- Needed: 20,000 a year, for a quick hose coupling that carries water and diesel at up to 17 bar, −20 to +80 °C.
- Job: seal between a flat metal seat and the flat nose of an adapter, 32.1 mm across, which is pushed straight at it.
- Datum is the seat. The locked nose stands 4.5 mm from it, after passing about 0.25 mm closer on the way.
- The recess round it is 35.9 mm across and runs 6.1 mm forward from the seat. In front of that the bore narrows to 32.36 mm.
- The passage through the seat is 13.1 mm across and must stay clear.
- Users fit it by hand through the bore, and it must not fall out when the adapter is away.
- Hand levers supply the squeeze, so the peak force should stay below 650 N.

A plain flat ring does the job, since both sealing faces are flat and the load is axial. At 5.5 mm thick it is squeezed 1.0 mm when locked, or 18%.

The outside is 34.9 mm. That is 2.5 mm more than the bore, so the ring stays in, and 1 mm less than the recess, which gives displaced rubber somewhere to go. The 22.2 mm hole stays well clear of the passage.

NBR stands diesel and water over this temperature range. I choose 60 Shore A because the levers are closed by hand; I estimate a peak of 570 N, to be tested. It also folds easily to go down the bore.

It is compression moulded, with the mould parted half way up the rims so that flash stays off the sealing faces. All edges are rounded to 0.5 mm.

The model, in FreeCAD:

```python
"""Gasket."""

import FreeCAD as App
import Part
from FreeCAD import Vector

GASKET_OD, GASKET_ID, GASKET_T = 34.9, 22.2, 5.5  # NBR of 60 Shore A, so that a hand closes the levers
GASKET_EDGE_R = 0.5

outer = Part.makeCylinder(GASKET_OD / 2, GASKET_T)
bore = Part.makeCylinder(GASKET_ID / 2, GASKET_T)
ring = outer.cut(bore)

# the four round edges, without the seams
edges = [e for e in ring.Edges if isinstance(e.Curve, Part.Circle)]
result = ring.makeFillet(GASKET_EDGE_R, edges)
Part.show(result)
```
